A driver must be able to fit any wheel of the class to our truck, and this piece passes the torque from axle to wheel. Datum: outer face of the washer beside the wheel bearing, measured outward along the axle.

The axle is 4.98 mm across. A loose cross pin, 2 x 10 mm, goes through it at 1.3 mm. The wheel has a hexagonal socket 12.25 mm across flats and 5.5 mm deep; its floor is at 6.95 mm, and an M4 nut clamps it inward against this piece.

The torque reaches 1 N m, both ways, when the drive's clutch slips. The piece should also keep the pin from falling out. It mustn't rub on the washer. Wet sand is normal. Four a truck, 240,000 a year.

Wheel, axle and pin settle most of the sizes; what remains is how to hold the pin and in what material.

A slot across the inner face, 2.1 mm wide and deep, drops over the pin. It runs from corner to corner of the hexagon, where there is most room: at 10.6 mm long it leaves 1.6 mm of wall at each end, thinning to 0.9 mm at the slot's own corners, and that traps the pin. Unlike a cross hole, the slot needs no side pull in the mould.

The pin presses on each half of the slot at a radius of about 3.8 mm: 1000 / (2 x 3.8) = 132 N. The pin is round and the wall flat, so it beds in until it bears on a wide enough strip: at 100 MPa, roughly what moist PA6-GF30 stands, that is 132 / (2.45 x 100) = 0.5 mm, a dent of 0.04 mm. PA6-GF30 carries that, so the hub is injection moulded.

The nut's pull reaches the pin through the slot's floor, and dents it likewise. 0.4 N m on the nut, beyond its own drag, gives about 400 / (0.2 x 4) = 500 N, a strip 500 / (4.9 x 100) = 1 mm wide and a dent of 0.14 mm. The nut must be tightened no further, or the hub comes down on the washer.

The hexagon is 12 mm across flats and narrows slightly outward, which serves as draft and as a lead into the wheel. It is 6.75 mm long, leaving 0.2 mm at the washer. The bore is 5.1 mm.

The part in FreeCAD (millimetres):

```python
"""Hex hub. z runs outward along the axle; the washer's outer face, the brief's datum, is at z = 7.05."""

from math import cos, radians, sin, tan

import FreeCAD as App
import Part
from FreeCAD import Vector

DRAFT = 0.7
BORE = 5
DOWEL = 2
HEX = 12
HEX_FROM = 7.25
HEX_TO = 14
DRIVE_PIN = 8.35


def hexagon(flats, z):
    r = flats / 2 / cos(radians(30))
    return [Vector(r * cos(radians(a)), r * sin(radians(a)), z) for a in range(0, 360, 60)]


def polygon_face(points):
    return Part.Face(Part.makePolygon(points + points[:1]))


height = HEX_TO - HEX_FROM
bottom = hexagon(HEX, HEX_FROM)
top = hexagon(HEX - 2 * height * tan(radians(DRAFT)), HEX_TO)

faces = [polygon_face(bottom[::-1]), polygon_face(top)]
for i in range(6):
    j = (i + 1) % 6
    faces.append(polygon_face([bottom[i], bottom[j], top[j], top[i]]))

hub = Part.makeSolid(Part.makeShell(faces))
hub = hub.cut(Part.makeCylinder((BORE + 0.1) / 2, height, Vector(0, 0, HEX_FROM)))

# Drive pin slot, open at the bottom
slot = Part.makeBox(
    10.6,
    DOWEL + 0.1,
    DRIVE_PIN + DOWEL / 2 - HEX_FROM,
    Vector(-10.6 / 2, -(DOWEL + 0.1) / 2, HEX_FROM),
)

result = hub.cut(slot)
Part.show(result)
```
